- Sloping top member of a hutch's gable frame; two meet at the ridge, front and rear.
- Datum: the ridge point, where the undersides of the two roof decks meet. Both fall at 21 degrees and rest on the rafters.
- At the foot, a post's inner face stands 235 mm out, measured level. It has a slot 8 wide and 16 deep, open at the top.
- At the ridge, the opposite rafter meets it on a plumb face. A level dowel, 6 x 30 mm, joins them 18.7 mm below the datum.
- Beneath, gable boards 7.5 mm thick, in the middle of the frame's 20 mm thickness, need their sloping edges held.
- The roof, 10.5 mm thick with its felt, is fixed by a 30 mm screw 168 mm down the slope.
- Roof weight: about 10 N on each rafter.
- Four to a hutch, 24,000 a year, for left and right slopes alike.

With so light a roof, the joints set the size. A 35 x 20 mm cedar stick leaves 6 mm of wood on each side of an 8 mm groove.

Both ends are cut plumb, 21 degrees off square, so the ridge faces close and the foot's shoulder lies flat on the post. The tenon is 7.8 mm thick and reaches 15 mm into the 16 mm slot. A groove 8 mm deep along the lower edge takes the gable boards.

The ridge face has a 6 mm hole, 16 mm deep, for half the dowel and 1 mm of glue room. It is drilled level, so both rafters slide onto the dowel in line. A 2.5 mm pilot in the top edge lets the roof screw bite about 19 mm.

Every cut is centred in the thickness, so one part turned over serves the other slope.

CAD program (FreeCAD, mm):

```python
"""Rafter. The origin is the dowel's centre on the ridge face, 18.7 mm plumb below the datum.

x runs down the slope, and y square to it, up towards the roof.
"""

import FreeCAD as App
import Part
from FreeCAD import Vector
from math import cos, radians, sin, tan

HOUSE_W = 540
PITCH = 21
COS, TAN = cos(radians(PITCH)), tan(radians(PITCH))
W, T = 35, 20
SLOT, MORTISE, GROOVE = 8, 16, 8  # width, and the two depths
TENON, TENON_T = MORTISE - 1, SLOT - 0.2
SPAN = HOUSE_W - 2 * W
DOWEL_D, DOWEL_L = 6, 30
DECK_T = 9
FELT_T = 1.5
ROOF_T = DECK_T + FELT_T
DECK_SCREW_X = 168
PILOT = 2.5
SUNK = 0.5
SHORT_SCREW = 30


def stick(length, thickness):
    """A stick along x from the origin, with a slanted crosscut at both ends."""
    slant = W / 2 * TAN
    z = -thickness / 2
    outline = Part.makePolygon([
        Vector(slant, -W / 2, z),
        Vector(length + slant, -W / 2, z),
        Vector(length - slant, W / 2, z),
        Vector(-slant, W / 2, z),
        Vector(slant, -W / 2, z),
    ])
    return Part.Face(outline).extrude(Vector(0, 0, thickness))


rafter = stick(SPAN / 2 / COS, T).fuse(stick((SPAN / 2 + TENON) / COS, TENON_T))

groove = Part.makeBox(2 * SPAN, GROOVE, SLOT, Vector(-SPAN, -W / 2, -SLOT / 2))

dowel_hole = Part.makeCylinder(
    DOWEL_D / 2, DOWEL_L / 2 + 1, Vector(0, 0, 0), Vector(COS, sin(radians(PITCH)), 0)
)

pilot = Part.makeCylinder(
    PILOT / 2,
    SHORT_SCREW + SUNK - ROOF_T + 1.5,
    Vector(DECK_SCREW_X - W / 2 * TAN, W / 2, 0),
    Vector(0, -1, 0),
)

result = rafter.cut(groove).cut(dowel_hole).cut(pilot).removeSplitter()
Part.show(result)
```
